This part joins a robot fingertip to its driven joint and carries the strain gauges that read the fingertip's load. Measured from the joint axis and the finger's middle plane, the joint's ears have inner faces at 5.5 mm each side and noses ending 7.3 mm ahead. The shaft has six round flutes of 1.6 mm radius, 4.8 mm over 4.1 mm, and a 6 mm shoulder at 1.8 mm on one side; the drive wheel's face stands at 2.9 mm on the other. A pinion's end face lies 3.6 mm behind the axis. The fingertip's cover starts 8 mm ahead, has a 13.8 mm bore to 24 mm, and has holes for M2 screws on both sides at 14 and 20.5 mm. Peak torque is 0.31 N m, which should give at least 300 microstrain under gauges 3 mm wide and 2 mm long. Side pushes reach 57 N, 45 mm out. Thirty are needed yearly, indoors.

The part has to be stiff at both ends and strain evenly in between, so I make it a ring boss, a slim neck and a fork.

- The boss is 6.8 mm across, which clears the pinion by 0.2 mm. It is 3.6 mm wide and sits against the shaft's shoulder. A 6 mm collar reaches on to the wheel's face. The fluted bore is a press fit without play.
- The neck is 3.6 mm wide and 4 mm thick, a section modulus of 9.6 mm³. At 0.31 N m from a push 45 mm out, the gauges' middle, 4.9 mm ahead of the axis, sees 29 MPa, about 400 microstrain. Only pushes nearer than about 15 mm give less than 300. Its flat length of 2.9 mm takes the gauges, with 1.6 mm fillets at both ends.
- The bar starts at 8 mm, 0.7 mm clear of the ears. Two arms, rounded to 13.78 mm, slide into the cover and are tapped M2. 

The 57 N side push puts about 270 MPa in the neck. That asks for 7075, milled and then broached.

CAD program (build123d, mm):

```python
"""Tip yoke."""

import math
from typing import NamedTuple
from build123d import *

LINK = 60
SLIP = 0.02  # clearance of pilots and spigots, off the shaft
LEAD_IN = 0.3
THREAD_PITCH = {1.6: 0.35, 2: 0.4, 2.5: 0.45, 3: 0.5, 4: 0.7, 5: 0.8, 10: 1.5}
FLUTES = 6
FLUTE_R = 1.6
FLUTE_ROOT = 4.1
BASE_MODULE, TIP_MODULE, PRESSURE_ANGLE = 0.8, 0.55, 20
BACKLASH = 0.03
FRAME_BACK = -16
PILOT_H = 2.3
TUBE_BORE = 18
TUBE_FROM = 7.5
RING_FLOOR = 49.2
NOTCH_W = 3.2
LEAD_WAY = (-4.6, 3.2)  # a groove for a gauge's lead, which only the base joint's yoke has
COVER_FROM = 8
COVER_SEAT_D = 13.8


class Drilling(NamedTuple):
    """A hole from its mouth inward. kind: drill, ream or tap; sink: diameter of its countersink; recess: diameter and depth of its counterbore."""
    at: tuple
    along: tuple
    d: float
    depth: float
    kind: str = "drill"
    sink: float = 0
    blind: bool = False
    recess: tuple = (0, 0)

    @property
    def core(self):
        if self.kind == "ream":
            return round(self.d - 0.2, 1)
        return round(self.d - THREAD_PITCH[self.d], 2) if self.kind == "tap" else self.d

    @property
    def core_depth(self):
        return self.depth + (2 * THREAD_PITCH[self.d] if self.kind == "tap" else 0.6 * (self.kind == "ream"))


class Bevel(NamedTuple):
    """A straight bevel gear with its cone's apex at the origin; front, back and hub_end are measured from there along -Z."""
    module: float
    teeth: int
    mate: int
    front: float
    back: float
    hub_d: float
    hub_end: float

    @property
    def cone(self):
        return self.module * math.hypot(self.teeth, self.mate) / 2

    @property
    def angle(self):
        return math.atan2(self.teeth, self.mate)

    def heel(self, rise):
        """Radius and z on the back cone, rise over the pitch circle."""
        return self.module * self.teeth / 2 + rise * math.cos(self.angle), -self.module * self.mate / 2 + rise * math.sin(self.angle)

    def half_gap(self, rise):
        """Half the width of a tooth gap there: the involute of the equivalent spur gear, and a fillet at the root."""
        pitch_r, pressure, half = self.cone * math.tan(self.angle), math.radians(PRESSURE_ANGLE), 0
        for _ in range(4):
            roll = math.acos(min(1, pitch_r * math.cos(pressure) / math.hypot(pitch_r + rise, half)))
            turn = (math.pi * self.module + BACKLASH) / (4 * pitch_r) - (math.tan(pressure) - pressure) + (math.tan(roll) - roll)
            half = (pitch_r + rise) * math.tan(turn)
        return half - min(0, rise + 0.7 * self.module) ** 2


class Knuckle(NamedTuple):
    """A bending joint and the yoke that it turns; gap is from the finger's line to an ear."""
    gap: float
    pinion: Bevel
    wheel: Bevel
    set_d: float
    set_z: float
    seat_d: float
    boss_d: float
    boss_w: float
    neck_t: float
    yoke_d: float
    yoke_t: float
    bar_from: float
    bar_to: float
    fork_to: float
    fork_gap: float
    screws: tuple

    @property
    def collar_d(self):
        return self.wheel.hub_d


SHOULDER = 0.2  # an actuator's shaft has a shoulder this far out of its case, on which the pinion's hub seats
BASE = Knuckle(gap=7.5, pinion=Bevel(BASE_MODULE, 16, 16, 4.3, 7.3, 11, -FRAME_BACK - PILOT_H - SHOULDER), wheel=Bevel(BASE_MODULE, 16, 16, 4.3, 7.3, 6.8, 7.5), set_d=3, set_z=-9.5, seat_d=5.2,
               boss_d=8, boss_w=6.4, neck_t=5, yoke_d=TUBE_BORE - SLIP, yoke_t=8, bar_from=TUBE_FROM, bar_to=12, fork_to=25, fork_gap=13.6, screws=(10, 17.5))
END = Knuckle(gap=5.5, pinion=Bevel(TIP_MODULE, 16, 20, 3.6, 6, 6.6, LINK - RING_FLOOR - SHOULDER), wheel=Bevel(TIP_MODULE, 20, 16, 2.9, 5.25, 6, 5.5), set_d=2, set_z=-7.1, seat_d=4.8,
              boss_d=6.8, boss_w=3.6, neck_t=4, yoke_d=COVER_SEAT_D - SLIP, yoke_t=7, bar_from=COVER_FROM, bar_to=11, fork_to=23, fork_gap=9.6, screws=(14, 20.5))
SIDES = (-1, 1)


def tapped(at, along, d, depth, blind=False):
    return Drilling(at, along, d, depth, "tap", blind=blind)


def yoke_taps(joint):
    r = joint.yoke_d / 2
    return [tapped((s * r, 0, z), (-s, 0, 0), 2, 3 if z < joint.bar_to else r - joint.fork_gap / 2, z < joint.bar_to) for s in SIDES for z in joint.screws]


def shaft_entry(joint, at, along, depth):
    """The pilot hole of a splined bore, with its lead-in."""
    return Drilling(at, along, round(FLUTE_ROOT - 0.1, 1), depth, sink=joint.seat_d + 2 * LEAD_IN)


def yoke_entry(joint):
    return shaft_entry(joint, (-joint.boss_w / 2, 0, 0), (1, 0, 0), joint.boss_w / 2 + joint.wheel.front)


STANDING = (Align.CENTER, Align.CENTER, Align.MIN)
SIDE_VIEW = Plane(origin=(0, 0, 0), x_dir=(0, 0, 1), z_dir=(-1, 0, 0))  # sketches in Z and Y


def drill(*holes):
    for hole in holes:
        mouth = Plane(hole.at, z_dir=hole.along)
        with Locations(mouth):
            Cylinder(hole.d / 2, hole.depth, align=STANDING, mode=Mode.SUBTRACT)
            if hole.sink:
                Cone(hole.sink / 2, hole.d / 2, (hole.sink - hole.d) / 2, align=STANDING, mode=Mode.SUBTRACT)
            if hole.recess[0]:
                Cylinder(hole.recess[0] / 2, hole.recess[1], align=STANDING, mode=Mode.SUBTRACT)
            if hole.blind:
                Cylinder(hole.core / 2, hole.core_depth, align=STANDING, mode=Mode.SUBTRACT)


def turn(profile, mode=Mode.ADD):
    """Revolves a profile of (radius, z) about Z."""
    with BuildSketch(Plane.XZ, mode=Mode.PRIVATE) as section:
        Polygon(*profile, align=None)
    revolve(section.sketch, Axis.Z, mode=mode)


def block(xs, ys, zs, mode=Mode.ADD):
    with Locations((min(xs), min(ys), min(zs))):
        Box(*(abs(b - a) for a, b in (xs, ys, zs)), align=Align.MIN, mode=mode)


def span(width, middle=0):
    return middle - width / 2, middle + width / 2


def flutes(plane, grown=0):
    """What the spline lacks of a full circle; the shaft's is grown by its interference."""
    with BuildSketch(plane, mode=Mode.PRIVATE) as outline:
        with PolarLocations(FLUTE_ROOT / 2 + FLUTE_R, FLUTES):
            Circle(FLUTE_R - grown / 2)
    return outline.sketch


def spline_bore(joint, plane):
    with BuildSketch(plane, mode=Mode.PRIVATE) as outline:
        Circle(joint.seat_d / 2)
        add(flutes(Plane.XY), mode=Mode.SUBTRACT)
    return outline.sketch


NECK_FILLET = 1.6
joint = END

with BuildPart() as member:
    with BuildSketch(Plane.XY.offset(joint.bar_from)):
        Circle(joint.yoke_d / 2)
        Rectangle(joint.yoke_d, joint.yoke_t, mode=Mode.INTERSECT)
    extrude(amount=joint.fork_to - joint.bar_from)
    block(span(joint.fork_gap), span(joint.yoke_t), (joint.bar_to, joint.fork_to), Mode.SUBTRACT)
    with BuildSketch(SIDE_VIEW) as neck:
        Circle(joint.boss_d / 2)
        Rectangle(joint.bar_from, joint.neck_t, align=(Align.MIN, Align.CENTER))
        with Locations((joint.bar_from, 0)):
            Rectangle(1, 2 * joint.yoke_t, align=(Align.MIN, Align.CENTER))
        fillet([v for v in neck.vertices() if abs(abs(v.Y) - joint.neck_t / 2) < 0.01], NECK_FILLET)
        Rectangle(2 * joint.fork_to, joint.yoke_t, mode=Mode.INTERSECT)
    extrude(amount=joint.boss_w / 2, both=True)
    with BuildSketch(SIDE_VIEW):
        Circle(joint.collar_d / 2)
    extrude(amount=-joint.wheel.front)
    drill(yoke_entry(joint))
    extrude(spline_bore(joint, SIDE_VIEW), joint.boss_w, both=True, mode=Mode.SUBTRACT)
    if joint is BASE:
        with BuildSketch(Plane.XY.offset(joint.bar_from)):
            with Locations((LEAD_WAY[0], LEAD_WAY[1] + NOTCH_W / 2)):
                SlotOverall(2 * NOTCH_W, NOTCH_W, rotation=90)
        extrude(amount=joint.bar_to - joint.bar_from, mode=Mode.SUBTRACT)
    drill(*yoke_taps(joint))

result = member.part
```
